A conveyor's stand has four legs. At front and back, a level member joins the tops of two legs and carries the ends of the cross members under the machine.

- Datum: the middle of the member, on its underside; x along it.
- Leg tops, 40 x 80 mm with the long side across the member, are centred at x = ±300 mm. Each has two M8 threads, 20 mm either side of the member's centreline.
- The cross members are 40 mm high and meet its inner side at x = -266 and 246 mm. Tops are flush, since the machine's plate lies over both.
- Up to 850 N down at each cross member.
- Station equipment will be attached later, at places not yet known.
- Nothing may stand above the top face.
- 120 a year.

Equipment at unknown places asks for slots along the whole length, so I saw this from 40 x 80 mm aluminium profile with 8 mm slots. It lies flat: 40 mm high like the cross members, and 80 mm wide like the leg tops. At 640 mm its ends are flush with the legs' outer faces.

The load hardly bends it. Each cross member meets it at most 54 mm from a leg's centre, so 850 N gives no more than 46 N m.

The legs' screws are the puzzle, because nothing may stand on top. Their heads lie inside the lower slots, where no key reaches from the side. Four 7 mm holes at (±300, ±20) run straight through, so a key goes in from the upper slot and tightens each screw. They are drilled in a jig.

The part in build123d (millimetres):

```python
"""Beam. The origin is in the middle of the section, 20 mm above the brief's datum."""

from math import hypot
from build123d import *

CELL, SLOT_W, SLOT_LIP, SLOT_ROOM, SLOT_SIDE, SLOT_FLOOR, SLOT_DEPTH, CORE_D = 40, 8.2, 4, 20, 7, 9, 12.5, 6.8
PROFILE_WALL = 2.5
PROFILE_R = 2.5
CORNER_VOID = 5
BEAM_L = 640
LEG_THREAD = 22
KEY_HOLE = 7
DOWN = (Align.CENTER, Align.CENTER, Align.MAX)
BOTH = (-1, 1)


def both_ways(points):
    """The points, and the same turned half round the origin."""
    return [(s * x, s * y) for s in (1, -1) for x, y in points]


LEG_X = (BEAM_L - CELL) / 2
BEAM_KEY_HOLES = [(a * LEG_X, b * CELL / 2) for a in BOTH for b in BOTH]


def profile_outline():
    """The 80 x 40 section with its six T-slots, anticlockwise."""
    half = [(SLOT_W / 2, 0), (SLOT_W / 2, SLOT_LIP), (SLOT_ROOM / 2, SLOT_LIP), (SLOT_ROOM / 2, SLOT_SIDE), (SLOT_FLOOR / 2, SLOT_DEPTH)]
    slot = [(-u, depth) for u, depth in half] + half[::-1]
    wide = [(s * CELL / 2 + u, depth - CELL / 2) for s in BOTH for u, depth in slot]
    narrow = [(CELL - depth, u) for u, depth in slot]
    return both_ways([(-CELL, -CELL / 2), *wide, (CELL, -CELL / 2), *narrow])


def profile_voids():
    """The middle hollow and the four in the corners."""
    x, y = CELL - PROFILE_WALL, CELL / 2 - PROFILE_WALL
    neck = (CELL - SLOT_ROOM) / 2 - PROFILE_WALL
    middle = both_ways([(neck, -y), (neck, -12), (14, -5.5), (14, 5.5), (neck, 12), (neck, y)])
    corner = [(x, y), (x - CORNER_VOID, y), (x - CORNER_VOID, y - CORNER_VOID), (x, y - CORNER_VOID)]
    return [middle] + [[(a * u, b * v) for u, v in corner[::a * b]] for a in BOTH for b in BOTH]


length = BEAM_L
key_holes = BEAM_KEY_HOLES
tapped_cores = ()

with BuildPart() as part:
    with BuildSketch(Plane.YZ):
        Polygon(*profile_outline(), align=None)
        fillet([v for v in vertices() if hypot(v.X, v.Y) > hypot(CELL, CELL / 2) - 1], PROFILE_R)
        for void in profile_voids():
            Polygon(*void, align=None, mode=Mode.SUBTRACT)
        with GridLocations(CELL, 0, 2, 1):
            Circle(CORE_D / 2, mode=Mode.SUBTRACT)
    extrude(amount=length / 2, both=True)
    for at in key_holes:
        with Locations(at):
            Hole(KEY_HOLE / 2)
    for at in tapped_cores:
        with Locations(at):
            Cylinder(8 / 2, LEG_THREAD, align=DOWN, mode=Mode.SUBTRACT)

result = part.part
```
